- Holds a protective glass in the beam of a 1.5 kW laser welding head, and slides out sideways for cleaning.
- Datum: the head's side face. The beam's axis runs parallel to it, 28 mm inside.
- Slot in the head: 31.2 × 12.2 mm, corner radius 5.2, 46 mm deep, the 12.2 along the beam.
- An O-ring lies in the face round the slot, within 35 × 16 mm. M3 threads sit 20 mm to each side of the slot's middle.
- Glass: 22 mm across, 2 mm thick, held by an O-ring of 1.5 mm cord and a slotted ring, M24 × 1, 5 mm thick.
- The beam is 14.5 mm wide here.
- No dust may reach the beam path.
- Two per head, 600 a year.

The glass must land on the beam each time, and the slot must be shut against dust. So the drawer is a tongue with a front plate, milled in one piece from 6061 bar and anodised.

The tongue is 31 by 12 mm and 45 mm long, 0.1 mm clear of the slot on each side. The glass sits 28 mm behind the front, on the beam's axis, in a 22.2 mm seat. An 18 mm opening lets the 14.5 mm beam through and leaves a 2 mm shoulder under the glass.

Glass, O-ring and screwed ring all lie below the tongue's surface, the ring by 0.85 mm, so nothing scrapes in the slot. Beside the M24 thread 3.5 mm of wall remain at half the tongue's thickness. The tongue's rounded edges thin it to 1.1 mm at the ring's outer face, which is enough, as the thread bears only the O-ring's push.

The front is 50 by 20 mm and 5 mm thick. It covers the O-ring round the slot and is pressed on it by two M3 screws, which are all that has to be undone to take the drawer out. The glass is then changed by unscrewing its ring.

The part in FreeCAD (millimetres):

```python
"""Glass drawer."""

import FreeCAD as App
import Part
from FreeCAD import Vector

CLEAR = {3: 3.4, 4: 4.5, 5: 5.5, 6: 6.6, 8: 9, 10: 11, 12: 13.5, 16: 18}
COLLIMATOR_HALF = 28
DRAWER_HALF = 15.5
DRAWER_DEEP = 45
GLASS_D = 22
GLASS_CLEAR = 18


def oblong(u0, u1, v0, v1, r, z, height):
    """A block from z upward, its upright edges rounded by r."""
    block = Part.makeBox(u1 - u0, v1 - v0, height, Vector(u0, v0, z))
    upright = [e for e in block.Edges if e.BoundBox.ZLength > height / 2]
    return block.makeFillet(r, upright)


DRAWER_SCREW_Y = 20
DRAWER_FRONT, DRAWER_TONGUE, DRAWER_FRONT_T = (-25, 25, -10, 10, 2), (-DRAWER_HALF, DRAWER_HALF, -6, 6, 5.2), 5
GLASS_Z = -3
GLASS_THREAD = (24, 1)
# Diameter and depth of each bore, from the face at y = 6
GLASS_STEPS = [
    (GLASS_THREAD[0], 7.4),
    (GLASS_THREAD[0] - GLASS_THREAD[1], 7.8),
    (GLASS_D + 0.2, 6 - GLASS_Z),
    (GLASS_CLEAR, 13),
]

front = oblong(*DRAWER_FRONT, 0, DRAWER_FRONT_T)
tongue = oblong(*DRAWER_TONGUE, -DRAWER_DEEP, DRAWER_DEEP)
drawer = front.fuse(tongue).removeSplitter()

for d, depth in GLASS_STEPS:
    drawer = drawer.cut(Part.makeCylinder(d / 2, depth, Vector(0, 6, -COLLIMATOR_HALF), Vector(0, -1, 0)))

for x in (-DRAWER_SCREW_Y, DRAWER_SCREW_Y):
    drawer = drawer.cut(Part.makeCylinder(CLEAR[3] / 2, DRAWER_FRONT_T + 2, Vector(x, 0, -1)))

result = drawer.removeSplitter()
Part.show(result)
```
